- Closes the unused conduit opening in the top of an outdoor steel enclosure; taken off when a conduit hub is fitted.
- Datum: centre of the opening, on the flat top.
- Opening 84 mm, with a raised rain rim round it: 2 high, 94 across at its foot and 90 at its top.
- Four tapped 1/4-20 holes at (±57, ±30); screw heads 12.5 across.
- The enclosure's back stands 60 behind the centre.
- Must shed rain without a gasket. No load but handling.
- 20,000 a year; forms in sheet rise at most four thicknesses.

Rain is kept out by shape: the plate lies flat on the top and domes over the rim, so water would have to climb the rim to get in. A stamping in 1.52 mm galvanised steel, powder coated, does this in one piece.

The dome rises 3 mm, leaving 1 mm over the rim. Its hollow is 98 across at the foot, 2 mm clear of the rim all round. The flanks slope at 45° and the corners are well rounded, so the sheet draws without tearing.

The plate is 134 × 110 with 8 mm corners. The width puts 3.7 mm of metal outside the screw heads; the depth stays 5 mm short of the enclosure's back. Holes of 7 mm give the 1/4 in screws some play, and their heads pass the foot of the dome by 2 mm.

The part in FreeCAD (millimetres):

```python
"""Hub plate."""

import FreeCAD as App
import Part
from FreeCAD import Vector

T = 1.52
HUB_SCREWS = [(x, y) for x in (-57, 57) for y in (-30, 30)]
PLATE_W, PLATE_D, DOME_W, DOME_R, DOME_H = 134, 110, 92, 20, 3


def rounded_rectangle(w, d, r, z=0):
    x, y = w / 2 - r, d / 2 - r
    centres = [(x, y), (-x, y), (-x, -y), (x, -y)]
    arcs = [
        Part.makeCircle(r, Vector(cx, cy, z), Vector(0, 0, 1), 90 * i, 90 * (i + 1))
        for i, (cx, cy) in enumerate(centres)
    ]
    edges = []
    for i, arc in enumerate(arcs):
        following = arcs[(i + 1) % 4]
        edges += [arc, Part.makeLine(arc.Vertexes[-1].Point, following.Vertexes[0].Point)]
    return Part.Wire(edges)


plate = Part.Face(rounded_rectangle(PLATE_W, PLATE_D, 8)).extrude(Vector(0, 0, T))
for x, y in HUB_SCREWS:
    plate = plate.cut(Part.makeCylinder(3.5, T, Vector(x, y, 0)))

# dome over the rain rim round the opening
base = rounded_rectangle(DOME_W + 2 * DOME_H, DOME_W + 2 * DOME_H, DOME_R + DOME_H)
top = rounded_rectangle(DOME_W, DOME_W, DOME_R, DOME_H)
dome = Part.makeLoft([base, top], True, True)
plate = plate.fuse(dome.translated(Vector(0, 0, T))).removeSplitter()
plate = plate.cut(dome).removeSplitter()

result = plate
Part.show(result)
```
